On each of a robot's two belt lifts a worm gearbox has to be carried on the side of a grooved rail, in line with a shaft that crosses the rail, and this part stands between them. From the floor of the groove, which is 76.6 mm wide and 20.4 mm deep, the gearbox's face lies 64.4 mm out, with a 70 mm spigot 2.5 mm high, four M8 threads on an 85 mm circle and a hollow shaft 40 mm across that stands 5 mm proud; the floor has a 48.2 mm hole, and four M6 screws come through it from the far side on a 63 mm circle. The part holds a reaction torque of 77 N m outdoors, leaves room for a turning shaft of 28 mm, and is made 100 times a year.

Two centrings have to share one axis, so this is a lathe part: 6061 hollow bar, anodised.

A 48 mm pilot enters the rail, and a 70 mm recess 3 mm deep receives the gearbox's spigot. The 42 mm bore clears the shaft and the proud end of the hollow shaft.

The M6 screws arrive from behind, so their threads are here, 16 mm deep. They need a 75 mm boss, which still fits the groove. At 77 N m each screw sees about 610 N across it, which its clamping force can hold by friction.

The M8 screws are the awkward ones, as they must go in from the rail's side. Above the boss, 23 mm up, the body narrows to a 68 mm neck under a 10 mm flange of 104 mm diameter. That leaves a gap of 31 mm, and an M8 × 20 screw, 28 mm long with its head, slips in sideways. The neck clears its head by 2 mm.

The part in CadQuery (millimetres):

```python
"""Worm adapter. Between the rail and the face of an NMRV 050. z = 0 lies on the groove's floor."""

import cadquery as cq

GROOVE_FLOOR = 29.6
PULLEY_PILOT = 48
PULLEY_CIRCLE = 63
PULLEY_FLANGE_D = 75
WORM_Y = 135
WORM_CASE = (120, 144, 82)
WORM_SPIGOT = 70
WORM_CIRCLE = 85
ADAPTER_T = 10
ADAPTER_BOSS = 23
ADAPTER_NECK = 68
CLEARANCE = {3: 3.4, 4: 4.5, 5: 5.5, 6: 6.6, 8: 9, 10: 11, 12: 13.5, 16: 17.5}
PITCH = {3: 0.5, 4: 0.7, 5: 0.8, 6: 1, 8: 1.25, 10: 1.5, 12: 1.75, 16: 2}


def section(points):
    """Half a round piece's section, corners (radius, z), revolved about z."""
    return cq.Workplane("XZ").polyline(points).close().revolve(360, (0, 0, 0), (0, 1, 0))


def blind_threads(thread, circle, depth):
    """Tapped holes with their core drilled three pitches deeper."""
    core, bottom = (thread - PITCH[thread]) / 2, depth + 3 * PITCH[thread]
    tool = section([(0, 0), (thread / 2, 0), (thread / 2, depth), (core, depth), (core, bottom), (0, bottom + 0.6 * core)]).val()
    return cq.Workplane("XY").polarArray(circle / 2, 45, 360, 4).eachpoint(lambda place: tool.moved(place))


ADAPTER_L = WORM_Y - WORM_CASE[2] / 2 - GROOVE_FLOOR

bore, pilot, boss, neck, recess, flange = 21, PULLEY_PILOT / 2, PULLEY_FLANGE_D / 2, ADAPTER_NECK / 2, WORM_SPIGOT / 2, WORM_CIRCLE / 2 + 9.5
top, under = ADAPTER_L, ADAPTER_L - ADAPTER_T

adapter = section([(bore, -3.5), (pilot - 0.5, -3.5), (pilot, -3), (pilot, 0), (boss, 0), (boss, ADAPTER_BOSS), (neck, ADAPTER_BOSS), (neck, under),
                   (flange, under), (flange, top - 0.5), (flange - 0.5, top), (recess + 0.5, top), (recess, top - 0.5), (recess, top - 3), (bore, top - 3)])
adapter = adapter.cut(blind_threads(6, PULLEY_CIRCLE, 16))
adapter = (
    adapter.faces(">Z").workplane(origin=(0, 0, top))
    .polarArray(WORM_CIRCLE / 2, 45, 360, 4)
    .hole(CLEARANCE[8], ADAPTER_T)
)

result = adapter
```
